Three motorised drawers of a laboratory instrument stand side by side at 98 mm pitch in one opening, 295.2 mm wide and 51 mm high along a face that leans back 6°, and each needs a front that closes its share of the opening flush with that face. The front is held by a vertical steel plate, 2 mm thick and 76 mm wide, that lies 12.7 mm behind the face at the opening's mid-height and has slots for two 2.9 mm screws, 24 mm to each side and 3 mm above mid-height, with 1 mm of setting up and down. Users wipe it with 70% ethanol and may rest a hand on its top edge with 100 N when the drawer is open; 3,600 are made a year.

At 3,600 a year I mould this front, in flame-retardant PC-ABS. It is 97.2 mm wide, which leaves 0.8 mm to its neighbours, and 48.6 mm high, about 1 mm clear above and below.

Because the face leans and the bracket doesn't, the front is 10 mm deep at the top and 15 mm at the bottom. Solid plastic that thick would sink as it cools, so it is a shell with 2.2 mm walls, open at the back. All sides have 0.6° of draft towards the face, and the front edges are rounded by 1 mm for gloves and cloths.

Two bosses reach back to the bracket, so the screws go in from behind and none shows. A hand on the top edge acts up to 10 mm ahead of the bracket: 100 × 10 = 1,000 N·mm. The bosses pivot on their rims, 3.5 mm from the screw axes, so each screw is pulled with 1,000 / 3.5 / 2 = 143 N. Over 7.5 mm of thread that is 143 / (π × 2.9 × 7.5) = 2.1 MPa, which is little for this plastic.

The model, in CadQuery:

```python
"""Drawer front, placed as in the instrument.

The opening's mid-height is at z = 208, the front of the steel plate at y = -24, and the face looks towards -Y.
"""

from math import cos, radians, sin
import cadquery as cq

SIDES = (-1, 1)
TOP = 395
DRAFT = 0.6
LEAN = 6
BROW_Y = -16
PROUD = 1
FRONT_Z = 208
FRONT_SIZE = (97.2, 48.6)
FRONT_R = 5
FRONT_BACK = -24
BOSS_LENGTH = 11.2

FRONT_SCREWS = [(s * 24, 211) for s in SIDES]


def on_face(out=0):
    """A workplane parallel to the leaning face, which itself lies at out = PROUD."""
    normal = (0, -cos(radians(LEAN)), sin(radians(LEAN)))
    return cq.Workplane(cq.Plane((0, BROW_Y, TOP), (1, 0, 0), normal)).workplane(offset=out)


def front_form(inset=0):
    width, height = [v - 2 * inset for v in FRONT_SIZE]
    outline = cq.Sketch().rect(width, height).vertices().fillet(FRONT_R - inset)
    beyond = on_face(PROUD - inset).rect(600, 600).extrude(60)
    return (
        cq.Workplane("XZ", origin=(0, FRONT_BACK, FRONT_Z))
        .placeSketch(outline)
        .extrude(20, taper=DRAFT)
        .cut(beyond)
        .faces("<Y")
        .edges()
        .fillet(1)
    )


bosses = (
    cq.Workplane("ZX", origin=(0, FRONT_BACK - BOSS_LENGTH, 0))
    .pushPoints([(z, x) for x, z in FRONT_SCREWS])
    .circle(3.6)
    .extrude(BOSS_LENGTH, taper=DRAFT)
)

# Cored holes for thread-forming screws that come through a plate.
pilots = (
    cq.Workplane("XZ", origin=(0, FRONT_BACK, 0))
    .pushPoints(FRONT_SCREWS)
    .circle(1.22)
    .extrude(10, taper=DRAFT)
)

result = front_form().cut(front_form(2.2)).union(bosses).cut(pilots)
```
